Two resistor banks stand one above the other on porcelain insulators. We need the member that carries one side of this stack across the bottom of the cabinet frame.

- It spans between two frame angles whose upright inner faces are 912 mm apart. Each has a ledge 45 mm wide at the foot of that face, with a root radius of 7 mm in the corner.
- The insulators' seats lie 50 mm above the ledges.
- Two insulators, 174 mm to one side of mid-span and 226 mm to the other. Each has a seat 38 mm across and a blind M12 thread, reached from below.
- The stack weighs about 120 kg, half of it on this member. On a lorry it also pushes sideways with 1 g.
- Air from the floor vents passes by, so expect damp and dust.
- We build 240 a year.

The seats lie 50 mm above the ledges, so a 50 x 50 x 5 mm angle fits with one leg on top and the other standing on the ledges. The top leg is the seat, and the standing leg is the beam that carries 60 kg over the span. Mild steel angle is sawn to length, welded into the frame and hot-dipped with it.

Square ends would strike the root radius of the frame angles. I cut them at 10 degrees: the rail is 912 mm long at the top, 5 mm above the upper edges of the upright faces, and about 894 mm at the foot. At those edges the gap is 0.9 mm at each end, which the weld bridges. That leaves nearly 9 mm at each ledge, more than the 7 mm radius.

The 13.5 mm holes sit 28 mm from the heel. A 38 mm seat then lies wholly on the leg, with 3 mm to its free edge, and a socket passes beside the standing leg. The holes are off centre, as the insulators are, so the rail must be welded in the right way round.

The part in CadQuery (millimetres):

```python
"""Bank rail, drawn upside down: y points down from the seats, and z runs along the span from its middle. The slanted ends clear the root radius of the frame angles."""

from math import radians, tan
import cadquery as cq

FRAME_X = 461
ANGLE = 50
ANGLE_T = 5
GAUGE = 28
RAIL_BEVEL = 10
BANK_X = 26
INSULATOR_X = 200
M12_HOLE = 13.5

BANK_RAIL_HOLES = [(GAUGE, -BANK_X - INSULATOR_X), (GAUGE, INSULATOR_X - BANK_X)]

# Side view of the rail, shorter at the tip of the upright leg
heel_z = FRAME_X - ANGLE_T
tip_z = heel_z - ANGLE * tan(radians(RAIL_BEVEL))
side_view = (
    cq.Workplane("YZ")
    .polyline([(0, -heel_z), (ANGLE, -tip_z), (ANGLE, tip_z), (0, heel_z)])
    .close()
    .extrude(ANGLE)
)

holes = (
    cq.Workplane("XZ")
    .pushPoints(BANK_RAIL_HOLES)
    .circle(M12_HOLE / 2)
    .extrude(-ANGLE_T)
)

# Angle along z with its heel on the axis; holes (x, z) in the leg along x.
rail = (
    cq.Workplane("XY", origin=(0, 0, -FRAME_X))
    .polyline([(0, 0), (ANGLE, 0), (ANGLE, ANGLE_T), (ANGLE_T, ANGLE_T), (ANGLE_T, ANGLE), (0, ANGLE)])
    .close()
    .extrude(2 * FRAME_X)
    .intersect(side_view)
    .cut(holes)
)

result = rail
```
